This panel closes one end of a drone's welded aluminium cargo basket. Use the middle of the floor's underside as datum, y across, z up.

The long walls' inner faces are at y = ±163.5 mm and the floor's top is at z = 1.5 mm. The walls' rims are turned in to y = ±150 mm, with their undersides at z = 333.5 mm. The bends from floor to wall and from wall to rim have an inner radius of 3 mm. Just outside the panel, with 0.5 mm of play, two 6 mm pins stand at y = ±144 mm and reach z = 5 mm. They keep the basket from sliding out.

If the aircraft is stood on end, the loaded basket leans on the pins with 324 N. Inside, 30 kg of cargo then rests on the panel. Outside there is 20 mm of free room. Keep it light and safe for hands. It is used outdoors, and 600 a year are needed.

Since the basket is welded aluminium, the panel is too: 1.5 mm 5052-H32, cut by laser and folded once.

It fits between the long walls and stands on the floor, so all three edges can be welded from outside. The floor's seam is left bare for 20 mm at each pin, since a bead there would take up the pin's 0.5 mm of play. Two shoulders at the top reach under the walls' rims and tie the corners. Between them the edge is folded inward by 15 mm. This rim is 298 mm long and ends 1 mm short of each side rim. Small notches beside the bend keep the sheet from tearing there.

Two columns of thirteen slots, 98 × 11 mm, save weight. The lowest slot starts 37 mm above the floor. The sheet below it stays whole, because the pins press there with 162 N each, in the gaps of the floor's weld. The solid strips between and beside the columns hold back shifted cargo.

The model, in FreeCAD:

```python
"""Basket end, drawn lying flat: x across and y up from the middle of the floor's underside, z inward from the panel's outer face."""

import math
import FreeCAD as App
import Part
from FreeCAD import Vector

BASKET_W = 330
BASKET_H = 335
BASKET_T = 1.5
BASKET_R = 3
SLOT_H = 11
SLOT_R = 3
SLOT_FIRST = 44
SLOT_PITCH = 21.2
SLOT_ROWS = 13
END_SLOT_L = 98
END_SLOT_Y = 72
END_COLUMNS = [(-END_SLOT_Y, SLOT_ROWS), (END_SLOT_Y, SLOT_ROWS)]
RIM_W, RIM_RELIEF = 15, (2, 3)  # the top edge is turned in


def outline(corners):
    """A flat face through corners (x, y) or (x, y, radius)."""
    spots, ends = [Vector(c[0], c[1], 0) for c in corners], []
    for k, corner in enumerate(corners):
        here, radius = spots[k], corner[2] if len(corner) > 2 else 0
        if not radius:
            ends.append((here,))
            continue
        back = (spots[k - 1] - here).normalize()
        on = (spots[(k + 1) % len(spots)] - here).normalize()
        half = back.getAngle(on) / 2
        reach = radius / math.tan(half)
        middle = (back + on).normalize() * (radius * (1 / math.sin(half) - 1))
        ends.append((here + back * reach, here + middle, here + on * reach))
    edges = []
    for end, following in zip(ends, ends[1:] + ends[:1]):
        if len(end) == 3:
            edges.append(Part.Arc(*end).toShape())
        if (following[0] - end[-1]).Length > 1e-6:
            edges.append(Part.LineSegment(end[-1], following[0]).toShape())
    return Part.Face(Part.Wire(edges))


def rectangle(x0, x1, y0, y1, radius=0):
    return [(x0, y0, radius), (x1, y0, radius), (x1, y1, radius), (x0, y1, radius)]


def slots(length, columns):
    """Columns of slots: (place, rows) each."""
    faces = []
    for x, rows in columns:
        for k in range(rows):
            z = SLOT_FIRST + k * SLOT_PITCH
            faces.append(outline(rectangle(x - length / 2, x + length / 2, z - SLOT_H / 2, z + SLOT_H / 2, SLOT_R)))
    return faces


END_RIM_Y, END_RIM_Z = BASKET_W / 2 - RIM_W - 1, BASKET_H - BASKET_R - BASKET_T


def basket_end_plan():
    """Up to where its rim's bend begins; its shoulders reach under the rims of the long walls."""
    y, top, (wide, deep) = BASKET_W / 2 - BASKET_T, BASKET_H - BASKET_T, RIM_RELIEF
    half = [(y, BASKET_T, BASKET_R), (y, top, BASKET_R), (END_RIM_Y + wide, top), (END_RIM_Y + wide, END_RIM_Z - deep), (END_RIM_Y, END_RIM_Z - deep), (END_RIM_Y, END_RIM_Z)]
    return outline(half + [(-c[0], *c[1:]) for c in reversed(half)])


t, top = BASKET_T, BASKET_H
end = basket_end_plan().extrude(Vector(0, 0, t))
end = end.cut([slot.extrude(Vector(0, 0, t)) for slot in slots(END_SLOT_L, END_COLUMNS)])

rim = outline([(END_RIM_Z, 0), (top, 0, BASKET_R + t), (top, RIM_W), (top - t, RIM_W), (top - t, t, BASKET_R), (END_RIM_Z, t)])
rim = rim.extrude(Vector(0, 0, 2 * END_RIM_Y))
# profile x along y, profile y along z, length along x
rim.Placement = App.Placement(Vector(-END_RIM_Y, 0, 0), App.Rotation(Vector(1, 1, 1), 120))

result = end.fuse(rim).removeSplitter()
Part.show(result)
```
